Steel bearing blocks slide in the windows of a rubber mill's two frames, and need a replaceable bearing surface above and below. Design the strip for one block; eight a mill make 480 a year.

Measure from the window's middle. Each strip has 410 mm to the post. Sill and cap have M6 threads on their centre line at 130 and 390. The front block is 357 long, the rear one 379, and each straddles its strip with a groove 50.4 wide. The window is 300 high and the block 275.8 between its groove floors; 0.2 of play is wanted in all.

The front block travels 11.5 mm to set the nip, and always covers the way from 41 to 386. Grease comes through a 5 mm hole, either in the cap at 85 or in the block's underside, where it wanders from 358 to 370.

Gear thrust and weight press with about 45 kN. Movement is slow and rare, and grease must stay off the white stock.

Slow sliding under load against steel asks for bronze. The strip is CuSn12 flat, 50 x 12 x 400, sawn and faced on both sides. Two 12 mm strips leave 276 mm for a block of 275.8, which gives the 0.2 of play. The pressure is 45,000/(357 x 50) = 2.5 MPa, or about 3 with the grooves taken off.

Two M6 screws hold it, with their heads 1 mm below the sliding face so that they can't score the block.

A zigzag groove, 1.2 deep, spreads the grease 16 mm to each side of the centre line. It stays inside the strip's edges and ends at 85 and 376, so the block covers it at every nip and grease isn't pushed straight out. Its outer end runs straight along the centre line, where the block's feed hole wanders. A through hole at the other end meets the feed in the cap. The same strip therefore works above and below, and turned round it serves the rear block.

The model, in build123d:

```python
"""Way strip."""

from functools import cache
from build123d import *

WAY_W, WAY_T, WAY_ENDS, WAY_SCREWS = 50, 12, (-405, -5), [(0, y) for y in (-390, -130, 130, 390)]  # a strip for each block
WAY_FEED, WAY_GROOVE_D, WAY_GROOVE_DEPTH, WAY_GROOVE_BEND = (0, -85), 6, 1.2, 10  # grease from the cap
WAY_GROOVE = [(0, -376), (0, -354), *[(16 * (-1) ** k, 50 * k - 330) for k in range(5)], WAY_FEED]
CLEAR = {4: 4.5, 5: 5.5, 6: 6.6, 8: 9, 10: 11, 12: 13.5, 16: 17.5, 20: 22}
COUNTERBORE = {4: 8, 5: 10, 6: 11, 8: 14, 10: 18, 12: 20, 16: 26}
ADD, CUT = Mode.ADD, Mode.SUBTRACT
UP = (Align.CENTER, Align.CENTER, Align.MIN)
TO = {"+x": Rot(0, 90, 0), "-x": Rot(0, -90, 0), "+y": Rot(-90, 0, 0), "-y": Rot(90, 0, 0), "+z": Rot(0, 0, 0), "-z": Rot(180, 0, 0)}
ORIGIN = [(0, 0, 0)]


def on(point, way="+z", spin=0):
    """A place at point, with its z along way."""
    return Pos(*point) * TO[way] * Rot(0, 0, spin)


def span(size):
    """From and to: a pair as it is, a number about zero."""
    return sorted(size) if isinstance(size, (tuple, list)) else (-size / 2, size / 2)


def width(pair):
    return pair[1] - pair[0]


def middle(pair):
    return (pair[0] + pair[1]) / 2


def at_z(z, points):
    return [(x, y, z) for x, y in points]


def block(x, y, z, mode=ADD):
    x, y, z = span(x), span(y), span(z)
    with Locations((middle(x), middle(y), middle(z))):
        Box(width(x), width(y), width(z), mode=mode)


def boss(d, length, way="+z", points=ORIGIN, mode=ADD):
    with Locations(*[on(p, way) for p in points]):
        Cylinder(d / 2, length, align=UP, mode=mode)


def drill(d, depth, way="+z", points=ORIGIN):
    boss(d, depth, way, points, CUT)


def counterbore(m, depth, way, points):
    """Clearance holes for cap screws whose heads lie 1 under the face."""
    drill(CLEAR[m], depth, way, points)
    drill(COUNTERBORE[m], m + 1, way, points)


@cache
def make_way_strip():
    with BuildPart() as strip:
        block(WAY_W, WAY_ENDS, (0, WAY_T))
        counterbore(6, WAY_T, "-z", at_z(WAY_T, WAY_SCREWS[:2]))
        with BuildLine() as zigzag:  # grease groove
            FilletPolyline(*at_z(WAY_T - WAY_GROOVE_DEPTH + WAY_GROOVE_D / 2, WAY_GROOVE), radius=WAY_GROOVE_BEND)
        with BuildSketch(Plane(zigzag.line @ 0, x_dir=(0, 0, 1), z_dir=zigzag.line % 0)):
            Circle(WAY_GROOVE_D / 2)
        sweep(mode=CUT)
        drill(CLEAR[6], WAY_T, "+z", at_z(0, [WAY_GROOVE[0], WAY_FEED]))  # grease wells at its ends
    return strip.part


result = make_way_strip()
```
